- Joins one landing leg of a 25 kg drone to the underside of a box rail 30 mm wide.
- Datum: the outer of two M5 through bolts on the rail's centreline. The other is 36 mm further in. The rail ends 12 mm beyond the datum at a front leg, and 36 mm beyond it at a rear one.
- The leg's axis meets the plane of the rail's underside 17.4 mm beyond the datum, toward the rail's end, and 8.3 mm outboard.
- From there the leg runs down, leaning 10° outboard and 27° toward the rail's end, each seen in its own view.
- The leg is a carbon tube, 19.94 mm outside and 17 mm bore, with an M4 cross bolt 34 mm down the axis.
- Hard landing: 365 N straight up at the foot's outer end, which lies 58 mm outboard of the axis point and 83 mm beyond it.
- Wet, muddy, hosed down.
- 20,000 of this hand a year.

The landing force acts √(58² + 83²) = 101 mm from the socket's top, so it brings 37 N·m there. From the outer bolt it acts √(66.3² + 100.4²) = 120 mm away, which makes 44 N·m on the rail. That and the compound angle call for a casting: A380, pressure die-cast, with the holes drilled afterwards at their true angles.

A 7 mm flange lies under the rail and takes both bolts. It widens round the leg, where the moment enters. The socket is 50 mm long, about 28 mm across at the top and 26 mm at its mouth. Its bore is cast tapered and drilled to 20 mm over the lower 34 mm, which leaves 0.03 mm all round for glue and a shoulder for the tube's end.

The cross bolt secures the bond. Its 4.2 mm hole is the socket's weak section: 31 N·m there over about 1,030 mm³ is 30 MPa, even if the casting carried it without the tube inside. The flange is loaded harder at the outer bolt, and is to be tested.

The part in CadQuery (millimetres):

```python
"""Leg socket A. Its origin is where the leg's axis meets the plane of the rail's underside, and z runs up along the leg.

The constants are in the drone's own axes, where the outer bolt meets the rail's underside at (137, -148, 345) and the rail's end lies toward -y.
"""

import math
import cadquery as cq

FRAME_Z, FRAME_WALL = (332, 388.5), 3.5  # walls and ribs
RAIL_X = 137
RAIL_H = 40
MID_Y = -12  # the middle of the landing gear
RAIL_BOLTS = [100, 136]
RAIL_TOP = FRAME_Z[1] - FRAME_WALL
SKID_X = 203
SKID_Z = 18
SKID_HALF = 320
SKID_D = 20
LEG_OUT = 10
LEG_RAKE = 27
LEG_SINK, LEG_SOCKET_L, LEG_BOLT, FLANGE_T = 16, 50, 34, 7
UP = (0, 0, 1)


def tan(angle):
    return math.tan(math.radians(angle))


def outline(points, z=0, inset=0):
    """A closed wire through corners (x, y, radius), anticlockwise, moved inward by inset."""
    corners, spots = [cq.Vector(x, y, z) for x, y, _ in points], []
    for k, corner in enumerate(corners):
        a = (corner - corners[k - 1]).normalized()
        b = (corners[(k + 1) % len(corners)] - corner).normalized()
        turn = math.atan2(a.cross(b).z, a.dot(b))
        inward = cq.Vector(-a.y - b.y, a.x + b.x, 0).normalized()
        middle = corner + inward * (inset / math.cos(turn / 2))
        radius = points[k][2] - math.copysign(inset, turn)
        back, sag = radius * abs(math.tan(turn / 2)), radius * (1 / math.cos(turn / 2) - 1)
        spots.append((middle - a * back, middle + inward * math.copysign(sag, turn), middle + b * back))
    edges = []
    for k, spot in enumerate(spots):
        edges.append(cq.Edge.makeThreePointArc(*spot))
        edges.append(cq.Edge.makeLine(spot[-1], spots[(k + 1) % len(spots)][0]))
    return cq.Wire.assembleEdges(edges)


def turned(profile):
    """A solid of revolution about z from corners (r, z)."""
    return cq.Workplane("XZ").polyline(profile).close().revolve(360, (0, 0, 0), (0, 1, 0))


def bore(at, along, d, depth):
    """What a drill takes away; threads are plain at the major diameter."""
    r = d / 2
    drill = turned([(0, -0.5), (r, -0.5), (r, depth), (0, depth + r / tan(59))])
    return drill.val().moved(cq.Location(cq.Plane(origin=at, normal=along)))


RAIL_BOTTOM = RAIL_TOP - RAIL_H

# Down along the leg
LEG_WAY = cq.Vector(tan(LEG_OUT), -tan(LEG_RAKE), -1).normalized()
LEG_TOP = cq.Vector(SKID_X, MID_Y - SKID_HALF, SKID_Z) + LEG_WAY * ((RAIL_BOTTOM - SKID_Z) / LEG_WAY.z)
LEG_FRAME = cq.Location(
    cq.Plane(origin=LEG_TOP, xDir=LEG_WAY.cross(cq.Vector(0, -1, 0)), normal=LEG_WAY * -1)
).inverse
FLANGE_PLAN = [(124, -160, 8), (133, -189, 14), (165, -189, 14), (165, -158, 14), (150, -140, 20), (150, -102, 9), (124, -102, 9)]

# A flange under the rail
drop = LEG_WAY * (FLANGE_T / -LEG_WAY.z)
flange = cq.Solid.makeLoft(
    [outline(FLANGE_PLAN, RAIL_BOTTOM), outline(FLANGE_PLAN, RAIL_BOTTOM, 0.4).moved(cq.Location(drop))],
    True,
).moved(LEG_FRAME)

# A socket for the leg; z runs up along the leg
below_rail = (
    cq.Workplane("XY")
    .box(300, 300, RAIL_BOTTOM - 2 - 200, centered=False)
    .translate((0, -300, 200))
    .val()
    .moved(LEG_FRAME)
)
socket = turned(
    [(0, 9), (28.4 / 2, 9), (28.4 / 2 - (9 + LEG_SOCKET_L) * tan(1), -LEG_SOCKET_L), (0, -LEG_SOCKET_L)]
).intersect(cq.Workplane(obj=below_rail))
core = turned(
    [(0, -LEG_SOCKET_L), (9.7, -LEG_SOCKET_L), (8.8, -LEG_SINK - 1), (7, -LEG_SINK + 0.2), (6.2, 10), (0, 10)]
)
casting = cq.Workplane(obj=flange).union(socket).cut(core)

holes = [
    bore((0, 0, -LEG_SOCKET_L), UP, SKID_D, LEG_SOCKET_L - LEG_SINK),
    bore((0, 14, -LEG_BOLT), (0, -1, 0), 4.2, 30),
    *[bore((RAIL_X, MID_Y - y, RAIL_BOTTOM), (0, 0, -1), 5.5, 9).moved(LEG_FRAME) for y in RAIL_BOLTS],
]

result = casting
for hole in holes:
    result = result.cut(cq.Workplane(obj=hole))
```
